Inside a mini servo, a small round circuit board reads a magnet on the end of the output shaft. Design what holds it: 1,500 a year.

Measure down from the ceiling of the bay, and outward from the shaft's axis, in mm. The bay is 12 across and round. Toward the motor it turns into two parallel walls 10.8 apart, starting 2.6 from the axis. The motor itself begins at 7.6. The board is 9.6 across and 0.8 thick, with a flat edge 4.5 from the axis, facing the motor. Its upper face must lie 5.3 down, with the chip in the middle. The magnet's carrier, 3.8 across, turns above it and reaches 3.6 down. Another board lies at 12.

The sensor's angle mustn't shift, or the servo loses its centre. There is no load beyond the board's own weight, shaking and three thin wires from the board's lower face. Everything goes in from below.

The part sets one height and one angle, and carries almost nothing. ABS does that, and a two-plate mould without slides keeps the tool small.

It is a sleeve 6.4 tall that stands against the ceiling. Outside it is 11.8 across, 0.1 clear of the bay all round. On the motor's side two square shoulders, 10.6 wide, fit between the parallel walls and stop it turning. They end 4 from the axis.

The board sits in a rebate at the lower end, 1.1 deep, so the rim stands 0.3 past it. The rebate copies the board's flat with 0.15 of play. That alone doesn't fix the angle: centred, the board can turn 6 degrees either way, and pushed 0.15 away from the flat it can turn right round, as the rebate is 9.6 across there. Above it the bore is 8.6, leaving a ledge that the board overlaps by 0.5, or 0.2 at its flat, and ample room round the magnet's carrier.

The rebate's inner corner has a radius of 0.1, less than the 0.15 gap round the centred board, which therefore lies flat on the ledge. On a radius of 0.25 the board would ride 0.02 off the ledge when centred and up to 0.25 at one edge when pushed over. Even on 0.1 an edge that is pushed right over climbs by up to 0.1, so the board must be centred while it is bonded.

Neutral-cure silicone holds the board in the rebate and the sleeve against the ceiling, and peels off for a repair. While it sets, the board is held with its flat against a 0.15 strip of film on the rebate's flat, which squares it, and between two more such strips, a quarter turn to either side, which centre it. The silicone also locks the sleeve between the parallel walls, where its play is 1.7 degrees either way when centred, and up to 3.4 when pushed toward one wall.

The mould parts at the board's end. Outside and bore have half a degree of draft toward the far end, so both release from the same half; the other half forms the rebate.

The part in build123d (millimetres):

```python
"""Sensor holder. A sleeve that hangs the sensor board under the bay's ceiling; its square shoulders clock it between the parallel walls.

Drawn from its lower rim at z = 0 up to the ceiling, about the shaft's axis, with +X toward the motor.
BAY_CEILING, SENSOR_BOARD_Z and HOLDER_Z are heights from the servo's base.
"""

from build123d import *

BAY_D, BAY_NECK, BAY_CEILING = 12, 10.8, 18
BOARD_T = 0.8
SENSOR_BOARD_D, SENSOR_FLAT, SENSOR_BOARD_Z = 9.6, 4.5, 11.9
HOLDER_Z, HOLDER_BORE, HOLDER_NOSE, DRAFT = 11.6, 8.6, 4, 0.5
HOLDER_PLAY, SEAT_PLAY = 0.2, 0.3  # of the holder in the case, and of the board in the holder
SEAT_DEPTH, SEAT_R, HOLDER_BLEND = SENSOR_BOARD_Z + BOARD_T - HOLDER_Z, 0.1, 0.5  # SEAT_R is less than the gap round the board, which lies flat


def level(z):
    return Plane.XY.offset(z)


def top_edges(builder):
    return builder.edges().group_by(Axis.Z)[-1]


def flatted_disc(d, flat):
    with BuildSketch() as disc:
        Circle(d / 2)
        with Locations((flat, 0)):
            Rectangle(d, d, align=(Align.MIN, Align.CENTER), mode=Mode.SUBTRACT)
    return disc.sketch


def holder_seat():
    """The rebate that takes the sensor board."""
    plan = flatted_disc(SENSOR_BOARD_D + SEAT_PLAY, SENSOR_FLAT + SEAT_PLAY / 2)
    with BuildPart() as seat:
        extrude(plan, SEAT_DEPTH)
        fillet(seat.edges().filter_by(Axis.Z).group_by(Axis.X)[-1], HOLDER_BLEND)
        fillet(top_edges(seat), SEAT_R)
    return seat.part


height, seat = BAY_CEILING - HOLDER_Z, holder_seat()
with BuildPart() as holder:
    with BuildSketch() as plan:
        Circle((BAY_D - HOLDER_PLAY) / 2)
        Rectangle(HOLDER_NOSE, BAY_NECK - HOLDER_PLAY, align=(Align.MIN, Align.CENTER))
        fillet(plan.vertices().filter_by_position(Axis.X, 0, HOLDER_NOSE + 0.1), HOLDER_BLEND)
    extrude(amount=height)
    draft(holder.faces().filter_by_position(Axis.Z, 1, height - 1), Plane.XY, DRAFT)
    with BuildSketch(level(SEAT_DEPTH)):
        Circle(HOLDER_BORE / 2)
    extrude(amount=height - SEAT_DEPTH, taper=-DRAFT, mode=Mode.SUBTRACT)
    add(seat, mode=Mode.SUBTRACT)

result = holder.part
```
